A track's front wheel (radius 55 mm) is pushed forward by an M12 screw to tension the track, and a cross-piece must pass that push to two fork legs. The wheel's axis is the datum. The legs are 5 mm thick and 40 mm high, centred on the axis height, with inner faces 83 mm apart; they end 59 mm behind the axis. The screw acts in the middle, 49 mm above the axis. Two 6 mm side plates, 94 mm apart, have level slots 20.6 mm high at axis height, which must guide the piece over 53 mm of travel. The track's lugs pass 41 mm below the axis and 75 mm above it. The push reaches 3.5 kN, in mud. The year's need is 40.

The screw pushes 49 mm above the axle, so the piece is bent in two directions. I use 15 mm S355 plate, cut by laser.

Across the fork, half the push at each leg, 44 mm from the middle, gives 77 N m. At the screw hole about 73 mm of height remains, which makes 28 MPa. Above the legs, 3.5 kN × 29 mm on the full 93 mm width gives 29 MPa.

The body is 93 mm wide, 0.5 mm clear of each side plate, and narrows above the legs to a 28 mm top round the screw. It spans from 20 mm below the axis to 65 mm above, clear of the lugs both ways. Tabs 20 mm high reach through both slots, and with the axle they take the tilting moment.

The M12 thread runs through all 15 mm. It is tapped after the legs are welded on, so that heat can't distort it.

CAD program (CadQuery, mm):

```python
"""Fork bridge. y runs up from the height of the wheel's axis; z = 0 is the face on the legs' ends, 59 mm behind the axis, and z runs rearward."""

import cadquery as cq

plate_t = 5
thick_t = 6
block_t = 15
track_half = 7
tread_h = 8
idler_r = 55
track_t = 2 * track_half + tread_h
idler_z = track_t + idler_r
wheel_w = 80
beam_gap = 94
shim_t = 1.5
screw_z = 126
tension_d = 12
fork_w = wheel_w + 2 * (shim_t + plate_t)
tab_h = 20

result = (
    cq.Workplane("XY")
    .polyline([
        (-fork_w / 2, -20),
        (fork_w / 2, -20),
        (fork_w / 2, 26),
        (14, screw_z - idler_z + 16),
        (-14, screw_z - idler_z + 16),
        (-fork_w / 2, 26),
    ])
    .close()
    .moveTo(0, screw_z - idler_z)
    .circle(tension_d / 2)
    .extrude(block_t)
    .union(cq.Workplane("XY").rect(beam_gap + 2 * thick_t, tab_h).extrude(block_t))
)
```
